Please design the lower half of a hollow, eight-sided ring float, 300 mm across flats outside with a 168 mm opening. We build five a year.

Take the seam with the upper half as z = 0. Up there the side walls are upright and 2 mm thick, with inner faces 62 mm apart. Corner bulkheads start at z = 8.5, and a foam block 56 mm wide hangs down to z = 5. The seam is permanent and must hold 0.05 bar.

Your half may reach 26 mm below the seam and must displace at least 0.65 litre. It carries four steel weights, 18 mm across and 11 mm high, at 117 mm radius in the middle of every second side. Each has an M3 screw from below that projects 4.5 mm beyond it. Nothing may stick out underneath, because the float rests there on the bench. Include a port for an M5 plug, its flanged head 11.8 mm wide and 2.75 mm high, with a 6 x 2 O-ring, for the leak test and draining.

Five a year can't pay for a mould, so this half is sintered in PA12, then sealed and painted. The skin is 2 mm. On a 31 mm wide bilge, 0.05 bar gives about 0.005 × 31² / (2 × 2²) = 0.6 MPa.

The bilges slope at 45° to a keel 22 mm down, for about 0.75 litre. That leaves a 22 mm flat, enough for the 19 mm weight pockets. The pockets are 11 mm deep, so the weights end flush, and each has a blind boss for an M3 insert.

Two lips, 8 mm high and 1.5 mm thick, lap inside the upper walls with 0.5 mm for thickened epoxy. They clear the foam by 1 mm a side and stop 0.5 mm below the bulkheads.

Corner ribs stiffen the shell, and notches of 6 mm radius at their feet let water reach the port. The port's face lies 3.5 mm above the keel, so the plug's head stays off the bench. Its recess is 1.5 mm deep and squeezes the 2 mm O-ring by a quarter.

CAD program (CadQuery, mm):

```python
"""Hull bottom. Bilges and keel, with two lips that lap inside the hull, pockets for the trim weights, and the drain port.

Here z = 0 is the deck, the float's flat top, 36 mm above the seam."""

import math

import cadquery as cq

LEAD_IN = 0.5
SMALL_LEAD_IN = 0.3
SIDES = 8
FLOAT_FLATS = 300
RING_WIDTH = 66
SHOULDER = 22
BAND = 14
SKIN = 2
RIB = 1.5
LIP_HEIGHT, LIP_WALL, GLUE_GAP = 8, 1.5, 0.5  # for thickened epoxy
RING_MID = (FLOAT_FLATS - RING_WIDTH) / 2
SEAM_Z = -SHOULDER - BAND
KEEL_Z = SEAM_Z - SHOULDER  # the bilges mirror the shoulders
MITRE = 180 / SIDES
INSERT_D = 4
INSERT_HOLE = 7
BOSS_D, BOSS_HEIGHT = 9, 9
WEIGHTS, WEIGHT_D, WEIGHT_HEIGHT, WEIGHT_PLAY = 4, 18, 11, 1
DRAIN_OUT, DRAIN_UP, DRAIN_BOSS_D, DRAIN_BOSS_HEIGHT = 23, 3.5, 14, 16.5  # from the keel's middle
DRAIN_INSERT_D = 6
PLUG_RECESS_D = 10.4
PLUG_RECESS = 1.5
LIMBER_D = 12  # lets water past the foot of each bulkhead
DRAIN_SPOT = (0, RING_MID + DRAIN_OUT, KEEL_Z + DRAIN_UP)


def ring_section(inset):
    """The eight-cornered section of the float, so far inside its skin."""
    return (
        cq.Sketch()
        .push([(0, KEEL_Z / 2)])
        .rect(RING_WIDTH - 2 * inset, -KEEL_Z - 2 * inset)
        .reset()
        .vertices()
        .chamfer(SHOULDER - inset * (2 - math.sqrt(2)))
    )


def ring_of(section):
    """A section, drawn about the middle of the deck, carried round the eight mitred sides."""
    half_width = FLOAT_FLATS * math.tan(math.radians(MITRE))
    wedge = (
        cq.Workplane("XY")
        .polyline([(0, 0), (FLOAT_FLATS, -half_width), (FLOAT_FLATS, half_width)])
        .close()
        .extrude(FLOAT_FLATS, both=True)
    )
    side = (
        cq.Workplane("XZ", origin=(RING_MID, 0, 0))
        .placeSketch(section)
        .extrude(FLOAT_FLATS / 2, both=True)
        .intersect(wedge)
    )
    ring = side
    for k in range(1, SIDES):
        ring = ring.union(side.rotate((0, 0, 0), (0, 0, 1), k * 360 / SIDES))
    return ring


def corner_ribs(low, high):
    """A bulkhead in each corner of the ring, between two heights."""
    return (
        cq.Workplane("XY", origin=(0, 0, low))
        .polarArray(FLOAT_FLATS / 2, MITRE, 360, SIDES)
        .box(FLOAT_FLATS / 2 + RING_WIDTH / 2, RIB, high - low, centered=(True, True, False))
        .intersect(ring_of(ring_section(SKIN / 2)))
    )


lip_out, pocket = RING_WIDTH / 2 - SKIN - GLUE_GAP, (WEIGHT_D + WEIGHT_PLAY) / 2
lip_in, lip_top = lip_out - LIP_WALL, SEAM_Z + LIP_HEIGHT
keel_half = RING_WIDTH / 2 - SHOULDER
floor_half = keel_half - SKIN * math.tan(math.radians(45 / 2))  # the bilges rise at 45 degrees
half_shell = [
    (floor_half, KEEL_Z + SKIN),
    (lip_in, KEEL_Z + SKIN + lip_in - floor_half),
    (lip_in, lip_top),
    (lip_out - LEAD_IN, lip_top),
    (lip_out, lip_top - LEAD_IN),
    (lip_out, SEAM_Z),
    (RING_WIDTH / 2, SEAM_Z),
    (keel_half, KEEL_Z),
]
shell = cq.Sketch().polygon(half_shell + [(-x, y) for x, y in reversed(half_shell)] + half_shell[:1])
limber = cq.Sketch().push([(keel_half, KEEL_Z + SKIN)]).circle(LIMBER_D / 2).reset()
ribs = corner_ribs(KEEL_Z, SEAM_Z).cut(ring_of(limber))

bottom = (
    cq.Workplane("XY", origin=DRAIN_SPOT)
    .circle(DRAIN_BOSS_D / 2)
    .extrude(DRAIN_BOSS_HEIGHT)
    .cut(ring_of(ring_section(SKIN / 2)))
    .union(ring_of(shell))
    .union(ribs)
)


def from_below(x, y, z):
    """A workplane that faces down, so that holes go up into the hull."""
    return cq.Workplane(cq.Plane(origin=(x, y, z), xDir=(1, 0, 0), normal=(0, 0, -1)))


x, y, z = DRAIN_SPOT
bottom = (
    bottom.copyWorkplane(from_below(x, y, z))
    .pushPoints([(0, 0)])
    .hole(PLUG_RECESS_D, PLUG_RECESS)
    .copyWorkplane(from_below(x, y, z + PLUG_RECESS))
    .pushPoints([(0, 0)])
    .cskHole(DRAIN_INSERT_D, DRAIN_INSERT_D + 2 * SMALL_LEAD_IN, 90, DRAIN_BOSS_HEIGHT)
)

weight_spots = cq.Workplane("XY", origin=(0, 0, KEEL_Z + SKIN / 2)).polarArray(
    RING_MID, 180 / WEIGHTS, 360, WEIGHTS
)
bottom = bottom.union(weight_spots.circle(pocket + SKIN).extrude(WEIGHT_HEIGHT + SKIN / 2))
weight_spots = cq.Workplane("XY", origin=(0, 0, KEEL_Z + SKIN / 2)).polarArray(
    RING_MID, 180 / WEIGHTS, 360, WEIGHTS
)
bottom = bottom.union(weight_spots.circle(BOSS_D / 2).extrude(WEIGHT_HEIGHT + BOSS_HEIGHT - SKIN / 2))
bottom = (
    bottom.copyWorkplane(from_below(0, 0, KEEL_Z))
    .polarArray(RING_MID, 180 / WEIGHTS, 360, WEIGHTS)
    .cskHole(2 * pocket, 2 * (pocket + LEAD_IN), 90, WEIGHT_HEIGHT)
    .copyWorkplane(from_below(0, 0, KEEL_Z + WEIGHT_HEIGHT))
    .polarArray(RING_MID, 180 / WEIGHTS, 360, WEIGHTS)
    .cskHole(INSERT_D, INSERT_D + 2 * SMALL_LEAD_IN, 90, INSERT_HOLE)
)

result = bottom
```
